A sprung belt carriage rides up and down on a profile rail, and this piece links the rail's block to the carriage's pivot housing and springs. In mm downstream and up from the block's centre, the block has M4 threads at ±13, ±13; the housing, on the same front face, has M5 threads at (39.5, 57) and (39.5, 72); two spring pegs with M5 studs stand at (±28.5, −77), each pulled up by as much as 44 N; and a 7 mm spring, 27 long, stands upright at −32.5, 6.5 behind the front face, with its top at 57. The rocking motor mount occupies the space behind the housing above 54, upstream of 30.5, and above 84 it reaches as far as 50 downstream; it swings 4.2 down and 2.2 sideways. The machine's side stands downstream of 47.5, as high as 77 when the carriage is down. The nip adds up to 56 N, 68 mm in front; 150 a year.

The mount swings in the same layer as this piece, so the outline has to go round it. The main part ends at 49 mm, 5 mm under the mount, where the swing needs 4.2 mm. Only a tab 11 mm wide rises beside the mount to reach the housing's screws, 3 mm clear of it.

That tab is the weak spot. If it took the nip's whole moment, 56 × 68 = 3.8 N·m, the section through a 5.5 mm screw hole would see 3,800 / (5.5 × 12² / 6) = 29 MPa. In 12 mm 6061 aluminium that is modest, and the housing lies flat against the tab as well.

The same thickness gives the pegs' M5 studs over two diameters of thread. The upright spring stands in a pocket 7.5 mm wide and 19 mm deep, bored into the upper edge; so most of its length is guided and it can't buckle. The piece is milled from plate and anodised.

CAD program (CadQuery, mm):

```python
"""Slide plate, seen from the front: x runs downstream, y up from the nip.

The rail block's centre is at (-49.5, -127). z = 0 is the rear face; the block and the housing bear on the front face, z = 12.
"""

import cadquery as cq

CLEAR = {3: 3.4, 4: 4.5, 5: 5.5, 6: 6.6, 10: 11}
PLATE = 12
NIP = 222
FRONT_Y = 27
LOWER_Y = FRONT_Y + PLATE
DRIVE = (-49.5, 42)
RAIL_H = 28
SLIDER_Z = 95
SLIDER_PITCH = 26
SLIDE_Y = LOWER_Y + RAIL_H
SLIDE_TOP = -78
SPRING_XS = (DRIVE[0] - 28.5, DRIVE[0] + 28.5)
PEG_Z = 18
ROCK_SCREWS = [(-10, -55), (-10, -70)]
ROCK_SPRING_AT, ROCK_SEAT_D, ROCK_SEATS = (-82, SLIDE_Y + 6.5), 7.5, (19, 3)  # its depths in the slide plate and the mount

SLIDER_SCREWS = [(DRIVE[0] + a * SLIDER_PITCH / 2, SLIDER_Z + b * SLIDER_PITCH / 2) for a in (-1, 1) for b in (-1, 1)]

foot, tab = PEG_Z - 9 - NIP, ROCK_SCREWS[0][1] + 5.5
# (x, y, corner radius)
corners = [(-90, foot, 8), (-5, foot, 8), (-5, tab, 4), (-16, tab, 4), (-16, SLIDE_TOP, 6), (-90, SLIDE_TOP, 3)]

plate = (
    cq.Workplane("XY")
    .polyline([(x, y) for x, y, r in corners])
    .close()
    .pushPoints([(x, z - NIP) for x, z in SLIDER_SCREWS])
    .circle(CLEAR[4] / 2)
    .pushPoints([(x, PEG_Z - NIP) for x in SPRING_XS])
    .circle(5 / 2)
    .pushPoints(ROCK_SCREWS)
    .circle(CLEAR[5] / 2)
    .extrude(PLATE)
)
for x, y, r in corners:
    plate = plate.edges("|Z").edges(cq.selectors.NearestToPointSelector((x, y, PLATE / 2))).fillet(r)

spring_seat = (
    cq.Workplane("XZ", origin=(ROCK_SPRING_AT[0], SLIDE_TOP, SLIDE_Y + PLATE - ROCK_SPRING_AT[1]))
    .circle(ROCK_SEAT_D / 2)
    .extrude(ROCK_SEATS[0])
)

result = plate.cut(spring_seat)
```
